- Closes the upper end of an auger's tube, and carries the screw's thrust bearing and the reducer's torque.
- All positions are from the shaft's axis.
- Tube flange: 200 x 230 mm, bore 158, M10 threads at 120 x 200.
- Bearing on the outer side: flange 108 square and 14 thick, four holes for M10 at 83 x 83.
- Shaft: 30 mm, turning. On the tube side a rubber seal's lip runs on the plate at 21 mm radius.
- Reducer: four 16 mm pins at 136 x 132, each in an elastic bush 28 mm across and 12 long.
- Loads: 460 N m in a jam; thrust toward the tube estimated at 5 kN.
- Asphalt inside, rain outside.
- One a year.

Thrust and torque meet in this plate. Taken as a beam between screw rows 200 mm apart, 5 kN gives 250 N m. Across the shaft bore 166 mm of width remains, so 12 mm of mild steel sees about 63 MPa. Twelve millimetres is also the bushes' length.

The outline follows the tube's flange. The 34 mm bore clears the shaft by 2 mm and leaves a face for the seal's lip. The four pins sit 95 mm from the axis, so a jam puts 460 / (4 x 0.095) = 1.2 kN on each. Their 28 mm holes begin at 81 mm radius, outside the tube's 79 mm, so no mix reaches the bushes.

The bearing's M10 threads are in the plate itself; a 25 mm bolt ends 1 mm short of the inner face. The blank is laser-cut, the flange holes drilled and the threads tapped, then it is zinc-plated with the threads masked.

CAD program (FreeCAD, mm):

```python
"""Head plate."""

import FreeCAD as App
import Part
from FreeCAD import Vector

SIDES = (-1, 1)  # left, right
CLEAR = {3: 3.4, 4: 4.5, 5: 5.5, 6: 6.6, 8: 9, 10: 11, 12: 13}  # clearance holes; a hole at a thread's own size is tapped
FLANGE = (200, 230)
END_T = 12
FLANGE_BOLTS = (120, 200)
SHAFT_D = 30
UCF_BOLTS = 83
SPACER_BOLTS = (136, 132)
TORQUE_BUSH_D = 28


def grid(a, b, x=0, y=0):
    return [(x + i * a / 2, y + j * b / 2) for i in SIDES for j in SIDES]


def holes(shape, d, points):
    """Holes right through the plate at the points."""
    return shape.cut([Part.makeCylinder(d / 2, END_T + 2, Vector(x, y, -1)) for x, y in points])


def plate(a, b, r, t):
    box = Part.makeBox(a, b, t, Vector(-a / 2, -b / 2, 0))
    return box.makeFillet(r, [e for e in box.Edges if e.BoundBox.ZLength > t / 2])


def end_plate():
    """z = 0 lies on the tube's flange; the bearing is bolted to the other face."""
    end = plate(*FLANGE, 20, END_T)
    end = holes(end, CLEAR[10], grid(*FLANGE_BOLTS))
    return holes(end, 10, grid(UCF_BOLTS, UCF_BOLTS))


def make_head_plate():
    head = end_plate()
    head = holes(head, SHAFT_D + 4, [(0, 0)])
    return holes(head, TORQUE_BUSH_D, grid(*SPACER_BOLTS))


result = make_head_plate()
Part.show(result)
```
